- Needed: 10 a year, one for each upper arm of a robot; the same piece fits left and right.
- Datum: shoulder pitch axis; the arm hangs along −z, with the elbow axis at z −168, mm.
- Inside it are two end blocks, 41.7 wide (x) and 18 deep (y). They fill z −31 to −57 and z −111 to −137.
- Eight 2.9 mm screws enter them from the sides: x ±23, y ±4, z −48 and −120.
- Five 1.7 mm leads run down in front of the blocks, side by side, centred at y −15.
- It is slid on from the elbow end, before the lower block is fitted.
- Both ends must leave the joints' forks free.
- It protects the leads from hands and knocks, indoors.

A closed tube suits an arm that is assembled from one end: it has no seam, and it resists twisting better than two halves would. It is 46 mm wide and 44 mm deep outside, with a 2 mm wall. The width leaves 0.15 mm beside each block. The depth leaves 11 mm in front of them, where the leads pass without being squeezed, and the same behind.

The tube runs from z −36 to −132, so each end stops 5 mm short of the end block's outer face and stays off the fork. Two screws on each side at both ends tie the blocks together through the shell, which helps the arm against twisting.

The section is symmetrical front to back, so one print serves both arms. Bevelled, blended corners are kinder to hands. I print it upright in PLA with a brim; a straight tube needs no support.

The part in CadQuery (millimetres):

```python
"""Upper arm shell."""

import cadquery as cq

UPPER_ARM = 168
WALL = 2
CLEAR_M3 = 3.4
ARM_PAIR = 4
ARM_SCREW_IN = 48
UPPER_ARM_ROWS = [(-36, 23, -22, 22, 5), (36 - UPPER_ARM, 23, -22, 22, 5)]
UPPER_ARM_SCREWS = [(k * ARM_PAIR, z) for z in (-ARM_SCREW_IN, ARM_SCREW_IN - UPPER_ARM) for k in (1, -1)]


def faceted(row, height, inset=0):
    """A limb shell's body: a rectangle with chamfered corners, all edges blended."""
    z, half, front, back, corner = row
    half, front, back, c = half - inset, front + inset, back - inset, corner - 0.586 * inset
    return (
        cq.Workplane("XY", origin=(0, 0, z))
        .polyline([(half - c, front), (half, front + c), (half, back - c), (half - c, back),
                   (c - half, back), (-half, back - c), (-half, front + c), (c - half, front)])
        .close()
        .extrude(height)
        .edges("|Z")
        .fillet(0.7 * corner - inset)
    )


def tube(rows):
    top, bottom = rows
    height = top[0] - bottom[0]
    return faceted(bottom, height).cut(faceted(bottom, height, WALL))


# Clearance holes, through both side walls
screws = (
    cq.Workplane("YZ")
    .pushPoints(UPPER_ARM_SCREWS)
    .circle(CLEAR_M3 / 2)
    .extrude(UPPER_ARM_ROWS[0][1] + 1, both=True)
)

result = tube(UPPER_ARM_ROWS).cut(screws)
```
